- What it does: forms the pivot eye at the end of a scissor arm.
- Datum: pin axis, and the arm's centre plane.
- Arm: tube 60 high and 40 wide, its end cut to a hollow that fits a 65 mm cylinder.
- Pin: 25 mm. It runs in two flanged bushes, 28 outside, 20 long under a flange 35 across and 1.5 thick, one from each side.
- Beside it: two lugs, or a crosshead and the pin's head, with faces 60 mm apart, centred on the arm. Each side also needs 2 mm of shim rings and 0.5 mm of play.
- Room: the nearest lug web is 40 mm from the pin axis.
- Load: 8.9 kN across the pin, with slow swinging through 31 degrees.
- The arm is S355 steel.
- Quantity: 360 a year.

The length follows from the lugs: 60 - 2 x (1.5 + 2 + 0.5) = 52 mm. That leaves 6 mm beyond the tube on each side for the weld, and room for both 20 mm bushes. On their 40 mm of running length the load is 8,900 / (25 x 40) = 8.9 MPa, light for a lined bush.

The outside is 65 mm, which fits the arm's hollow and stands 2.5 mm past the tube above and below. It clears the lug's web by 7.5 mm. The 18.5 mm wall keeps the seam well away from the bore.

It is turned from S355 bar, the same steel as the arm, so the two weld without special care. The bore is a plain 28 mm from end to end, with 0.5 mm chamfers that lead the bushes in. Nothing on it has a hand or a front.

The model, in build123d:

```python
"""End boss."""

from build123d import *

BOSS_L = 52
END_BOSS_D = 65
BUSH_D = 28


def turned(*corners):
    """Revolves corners (radius, z) about z; a third number chamfers that corner."""
    with BuildSketch(Plane.XZ, mode=Mode.PRIVATE) as section:
        with BuildLine():
            Polyline(*[c[:2] for c in corners], close=True)
        make_face()
        for r, z, size in (c for c in corners if len(c) > 2):
            chamfer(section.vertices().sort_by_distance((r, z, 0))[0], size)
    revolve(section.sketch, Axis.Z)


outer = END_BOSS_D
length = BOSS_L
bore = BUSH_D

with BuildPart() as part:
    turned((bore / 2, -length / 2, 0.5), (outer / 2, -length / 2, 0.5), (outer / 2, length / 2, 0.5), (bore / 2, length / 2, 0.5))

result = part.part
```
